A charged fire hose hangs from one cross tube in a drone's landing frame. Design that tube; there is one per drone, 100 a year.

Measure from the middle between the legs. The tube sits at each end in a bonded socket of 16.1 mm bore, whose floor is 254.5 mm from the middle. Three things slide onto it first: a lance hanger with a 16.1 mm bore at the middle, a link with a 16.3 mm eye at 67.5 mm, and the hose release, whose 16.05 mm bore sits on the tube from 104 to 120 mm. The release's hook is at 133.5 mm, on the same side as the link.

The hook pulls down with 683 N. Allow for twice that when the hose snatches in flight. Nothing may be drilled between the sockets, since the release is set in place on assembly. Water runs over the tube in use. Keep it light.

The bores fix the outside at 16 mm and the sockets fix the length at 509 mm. That leaves the wall and the alloy, and bending decides both.

Held at its ends, the tube carries 683 x 388 / 509 = 521 N at the nearer one. At the release's outer edge, 134.5 mm from that end, this makes 70 N m. A 1.5 mm wall has 227 mm³, so 308 MPa before any snatch, which is above the yield of 6061-T6. A 3 mm wall has 341 mm³ and brings this down to 205 MPa. When the hose snatches it is 410 MPa. 6061 would still bend for good, but 7075-T6 yields only at about 500, so I take that.

The tube weighs about 175 g. It is sawn from stock, with square ends and no holes, and anodised against the water.

CAD program (FreeCAD, mm):

```python
"""Hose tube. It runs along z from one end at 0; the middle between the legs is at half its length."""

import math
import FreeCAD as App
import Part
from FreeCAD import Vector


def tan(degrees):
    return math.tan(math.radians(degrees))


LEG_D = 25
SPLAY = 8
SKID_X = 318
SKID_Z = 28
RAIL_D = 16
LOAD_WALL = 3
MID_Z = 348


def leg_x(z):
    """How far a leg's axis stands from the middle at height z."""
    return SKID_X - (z - SKID_Z) * tan(SPLAY)


def tee_seat(main):
    return main / 2 + 6


MID_L = 2 * (leg_x(MID_Z) - tee_seat(LEG_D))

d = RAIL_D
wall = LOAD_WALL
length = MID_L

outside = Part.makeCylinder(d / 2, length)
bore = Part.makeCylinder(d / 2 - wall, length)

result = outside.cut(bore)
Part.show(result)
```
